When a prosthetic ankle pushes off, its steel crown gear is forced away from the pinion. Your part backs the crown right behind the mesh, with up to 1.9 kN by estimate. The crown's back is flat and greased, and passes at about 60 mm/s.

Measured outward from that back: an aluminium fork leg, tapped M10 × 1 right through, lies from 1.5 to 10.5. From 11.5 outward the foot's cheek swings to within 6.5 of your axis. From 19.2 to 22.2 a sensor arm covers your axis; it is fitted after your part, and two screws hold it to the leg. The running gap must be set to 0.05 mm at assembly and again after wear, from outside. The gear is the expensive part, so wear should fall on yours. Quantity: three a year.

Bronze runs well on greased steel and wears before the gear does, so the whole piece is turned from phosphor bronze.

With a pitch of 1, a twentieth of a turn is 0.05 mm. The fitter runs the screw up to the crown, eases it off by that much, and thread locker holds it. No shims are needed. Tip face and thread are turned in one chucking, so the face stands square to its travel.

The tip is 8.6 across, just under the thread's root, and 2 long. Inside its chamfer the face is 8 across, about 50 mm², so 1.9 kN gives 38 MPa. An overall length of 10 leaves the screw sunk about 0.45 in the leg, clear of the moving cheek. A usual M10 head, 16 across, would strike it, so the driver gets a slot, 1.6 wide and 2.5 deep. The sensor arm leaves only 8.7 in front of the leg, too little for a straight driver, so it comes off before the gap is set again.

CAD program (CadQuery, mm):

```python
"""Thrust screw. Backs the crown behind its mesh. Once the mesh is shimmed, it is run up to the crown's greased back, eased off by its gap, and held by thread locker."""

import cadquery as cq

THRUST_D = 10
THRUST_L = 10
THRUST_TIP, THRUST_SLOT = (8.6, 2), (1.6, 2.5)  # across, long; wide, deep

lead = 0.3

result = (
    cq.Workplane("XY")
    .circle(THRUST_TIP[0] / 2)
    .extrude(THRUST_TIP[1])
    .faces("<Z")
    .edges()
    .chamfer(lead)
    .faces(">Z")
    .workplane()
    .circle(THRUST_D / 2)
    .extrude(THRUST_L - THRUST_TIP[1])
    .faces(">Z")
    .edges()
    .chamfer(lead)
    .faces(">Z")
    .workplane()
    .rect(2 * THRUST_D, THRUST_SLOT[0])
    .cutBlind(-THRUST_SLOT[1])
)
```
